To free a hot, spent lamp, the user presses a lever that starts it upward out of its slot.

Positions are from the lamp's axis on its mount's front face: x right, y up, z towards the user.

- Pivot: a 5 mm shoulder screw at x = 22, y = -27.5, with the lever's back at z = 1.5.
- Lamp: the reflector's radius is about 22 mm where the lever can reach it. It must rise at least 5 mm, against a few newtons from a spring clip.
- Two screw heads, 7 mm across, at x = -2, y = -36 and x = 31.4, y = -38.8, are to serve as end stops, 15° apart.
- The user reaches in through a panel opening that ends at x = 71. The panel's outer face is at z = 22, and a closed door lies at z = 46.7.
- Fingers must stay off the lamp, which reaches 250 °C.
- 1,200 a year.

Fingers and hot glass have to stay apart, so the handle goes well out to the side. The lever is a 10 mm wide strip of 4 mm mild steel, laser cut, folded once and zinc plated. Steel is unharmed by the heat, and 4 mm gives the pivot a steady bearing.

The inner arm runs 28 mm from the pivot and passes under the reflector. Turned by 15°, it lifts the lamp about 6 mm.

The outer arm is 40 mm long, against 22 mm from pivot to lamp axis, so at the start the finger presses with little more than half the lifting force. At its end the strip is folded 34 mm towards the user. The tip comes out 13 mm in front of the panel and stays 11 mm short of the closed door. It stands more than 30 mm from the lamp's rim.

The straight lower edge, 5 mm below the pivot's centre, meets the two screw heads as stops. A 14 mm round boss keeps metal around the 5.2 mm hole.

The model, in OpenSCAD:

```openscad
// Lamp lever, at rest. The origin is the pivot's axis on the lever's back,
// which is x = 22, y = -27.5, z = 1.5 in the brief; the axes run the same way.

$fn = 96;

LEVER_W = 10;
LEVER_T = 4;
LEVER_BACK = -28;
LEVER_FRONT = 40;
LEG = 34;
BORE = 5.2;
eps = 0.01;

function arc(c, r, a0, a1, n = $fn / 4) =
    [for (i = [0:n]) let (a = a0 + (a1 - a0) * i / n) c + r * [cos(a), sin(a)]];

// A strip from x0 to x1, folded up at its x1 end at a radius of one thickness.
module folded_strip(x0, x1, width, leg, t) {
    bend = [x1 - 2 * t, 2 * t];
    rotate([90, 0, 0])
        linear_extrude(width, center = true)
            polygon(concat(
                [[x0, 0]],
                arc(bend, 2 * t, -90, 0),
                [[x1, leg], [x1 - t, leg]],
                arc(bend, t, 0, -90),
                [[x0, t]]
            ));
}

difference() {
    union() {
        folded_strip(LEVER_BACK, LEVER_FRONT, LEVER_W, LEG, LEVER_T);
        cylinder(d = LEVER_W + LEVER_T, h = LEVER_T);
    }
    translate([0, 0, -eps])
        cylinder(d = BORE, h = LEVER_T + 2 * eps);
}
```
